This is the top of a mobile rebar bender, with the bending head on it and the gear unit below. Sizes in mm from the top's centre, x right, y back.
- Frame below: 790 x 440, centred. Buttons on its front stand out 23; scale must fall past them.
- Bending axis at (-192, 10). Four M14 bolts on a 112 square hold the gear unit, which a 10 mm plate under the table centres.
- A cap's 79.9 spigot passes through, centred by the gear unit. Its four M5 screws lie on a 112 circle, along x and y.
- On top: guide bar, x -341 to -293, y -30 to 90; backstop base, x -324 to -260, y 90 to 245. The two are welded together.
- Bending pushes these back with 5.5 kN, which must reach the plate below.
- M6 shelf posts at x 9 and 313, y ±46.
- Hands touch the edges. 800 a year.

The plate underneath takes the bar's push, so the table can be 2.5 mm S235, cut by laser and folded on the brake.

The backstop base runs back to y = 245. The fold has an outer radius of 5 mm, so a depth of 500 keeps the base on flat metal. That overhangs the frame by 30 mm, and scale falls clear of the 23 mm buttons. The length of 850 gives the same overhang at the ends.

A 43 mm skirt on all four sides stiffens the overhang and turns the cut edge down. Hands that push the machine still close round that edge, so the skirt's cut edges, those at the corners too, must be brushed to a radius of 0.2 mm, which is not drawn.

The table must not locate anything that the gear unit centres. Its 83 mm hole clears the cap's spigot by 1.5 mm all round, with 7 mm holes for M5 and 15.5 mm for M14.

Three 14 mm holes lie under guide bar and base. Plug welds from below fill them and tie the bars to the plate: 5,500 N / (3 × 154 mm²) = 12 MPa in shear.

The model, in CadQuery:

```python
"""Table."""

import cadquery as cq

TABLE_L = 850
TABLE_W = 500
TABLE_SKIRT = 43
TABLE_T = 2.5
SPINDLE_X, SPINDLE_Y = -192, 10
BASE_X = -292
GUIDE_X = -317
CAP_CIRCLE = 112
TOWER_BOLTS, TABLE_HOLE = 112, 83
PLUG_WELDS, PLUG_WELD_D = [(GUIDE_X, -10), (GUIDE_X, 55), (BASE_X, 130)], (14, 26)  # through table and head plate, under guide bar and backstop base
SHELF_POSTS = [(x, y) for x in (9, 313) for y in (-46, 46)]


def folded(plane, reach, span, depth, t):
    """A sheet with its outer face on z = 0 and two flanges folded down, inside radii are t."""
    return (
        cq.Workplane(plane)
        .moveTo(-reach / 2, -depth)
        .vLineTo(-2 * t)
        .tangentArcPoint((2 * t, 2 * t))
        .hLineTo(reach / 2 - 2 * t)
        .tangentArcPoint((2 * t, -2 * t))
        .vLineTo(-depth)
        .hLine(-t)
        .vLineTo(-2 * t)
        .tangentArcPoint((-t, t))
        .hLineTo(-reach / 2 + 2 * t)
        .tangentArcPoint((-t, -t))
        .vLineTo(-depth)
        .close()
        .extrude(span / 2, both=True)
    )


def pan(length, width, depth, t):
    """A sheet with its outer face on z = 0 and four flanges folded down, closed at the corners but for a seam of 0.3."""
    long_flanges = (
        cq.Workplane("XY", origin=(0, 0, -depth))
        .pushPoints([(0, -(width - t) / 2), (0, (width - t) / 2)])
        .box(length, t, depth - 2.5 * t, centered=(True, True, False))
    )
    short_flanges = (
        cq.Workplane("XY", origin=(0, 0, -depth))
        .pushPoints([(-(length - t) / 2, 0), ((length - t) / 2, 0)])
        .box(t, width - 2 * (t + 0.3), depth - 2.5 * t, centered=(True, True, False))
    )
    return (
        folded("YZ", width, length - 4 * t, depth, t)
        .union(folded("XZ", length, width - 4 * t, depth, t))
        .union(long_flanges)
        .union(short_flanges)
    )


result = (
    pan(TABLE_L, TABLE_W, TABLE_SKIRT, TABLE_T)
    .faces(">Z").workplane(origin=(SPINDLE_X, SPINDLE_Y, 0)).tag("spindle")
    .hole(TABLE_HOLE)
    .workplaneFromTagged("spindle")
    .rarray(TOWER_BOLTS, TOWER_BOLTS, 2, 2)
    .hole(15.5)
    .workplaneFromTagged("spindle")
    .polarArray(CAP_CIRCLE / 2, 0, 360, 4)
    .hole(7)
    .faces(">Z").workplane(origin=(0, 0, 0)).tag("top")
    .pushPoints(SHELF_POSTS)
    .hole(6.6)
    .workplaneFromTagged("top")
    .pushPoints(PLUG_WELDS)
    .hole(PLUG_WELD_D[0])
)
```
